A DN125 butterfly valve needs the soft liner that its disc shuts against, tight at 16 bar in water at 90 °C and thermal oil at 180 °C; 2,000 are needed a year. The steel body around it has a 148 mm bore, 42 mm wide, that steps out to 157 mm recesses running to the body's faces, 54 mm apart, while the pipe flanges have 130 mm bores, stand 56 mm apart before their bolts are tightened, and must seal without gaskets. The disc measures 126.4 mm across its rounded rim and turns on a 22 mm stem that crosses the liner's middle, and its hub ends, which taper from 36 to 29 mm across and lie 121 mm apart, must keep the line's pressure away from the stem in every position.

The liner has to seal three places: disc, stem and pipe flanges. FKM is chosen for the hot water and oil, still to be tested, and moulding makes all three seals in one piece.

The bore is 124 mm, so the rim sinks in by (126.4 - 124) / 2 = 1.2 mm, a tenth of the 12 mm wall. Around the stem, two flats 40 mm across lie 118 mm apart. Each hub end presses 1.5 mm into its flat and stays pressed while the disc turns. The stem holes are 20.8 mm, so they grip the 22 mm stem as well.

The lips are 7 mm thick in recesses 6 mm deep. They stand 1 mm proud on each side, where the flanges squeeze them, and they keep the liner from sliding out along the pipe. From a straight band 14 mm wide, the bore widens towards the faces, so that the mould's cores draw out; two slides form the waist and stem holes.

CAD program (build123d, mm):

```python
"""Seat."""

from build123d import *

Y = Vector(0, 1, 0)
Z = Vector(0, 0, 1)
SIDES = (-1, 1)
BORE = 124
FACE = 56
RING_W = 54
WAIST_D, WAIST_W, LIP_D = 148, 42, 157
STEM_D = 22
BITE = 1.2
FLAT_Z = 59
COLLAR_D = 36


def boss(d, at, way, length, mode=Mode.ADD):
    add(Solid.make_cylinder(d / 2, length, Plane(at, z_dir=way)), mode=mode)


def hole(d, at, way, depth):
    boss(d, at, way, depth, Mode.SUBTRACT)


def turned(outline, way=Z, rounds=()):
    """An outline of (radius, place along the axis), revolved; rounds are (corner, radius)."""
    plane = Plane.XZ if way == Z else Plane((0, 0, 0), x_dir=Z, z_dir=Z.cross(way))
    with BuildPart() as part:
        with BuildSketch(plane) as section:
            with BuildLine():
                Polyline(*outline, close=True)
            make_face()
            for corner, radius in rounds:
                fillet(section.vertices().sort_by_distance((*outline[corner], 0))[0], radius)
        revolve(axis=Axis((0, 0, 0), way))
    return part.part


SEAT_ROOM = [(LIP_D / 2, RING_W / 2), (LIP_D / 2, WAIST_W / 2), (WAIST_D / 2, WAIST_W / 2)]

half = [(BORE / 2, 7), (BORE / 2 + 3, FACE / 2), (LIP_D / 2, FACE / 2), SEAT_ROOM[1], (WAIST_D / 2 + 0.05, WAIST_W / 2)]
with BuildPart() as seat:
    add(turned(half + [(r, -y) for r, y in reversed(half)], Y, [(1, 3), (8, 3)]))
    for s in SIDES:
        boss(COLLAR_D + 4, (0, 0, s * FLAT_Z), s * Z, 9)
    hole(STEM_D - BITE, (0, 0, -LIP_D), Z, 2 * LIP_D)

result = seat.part
```
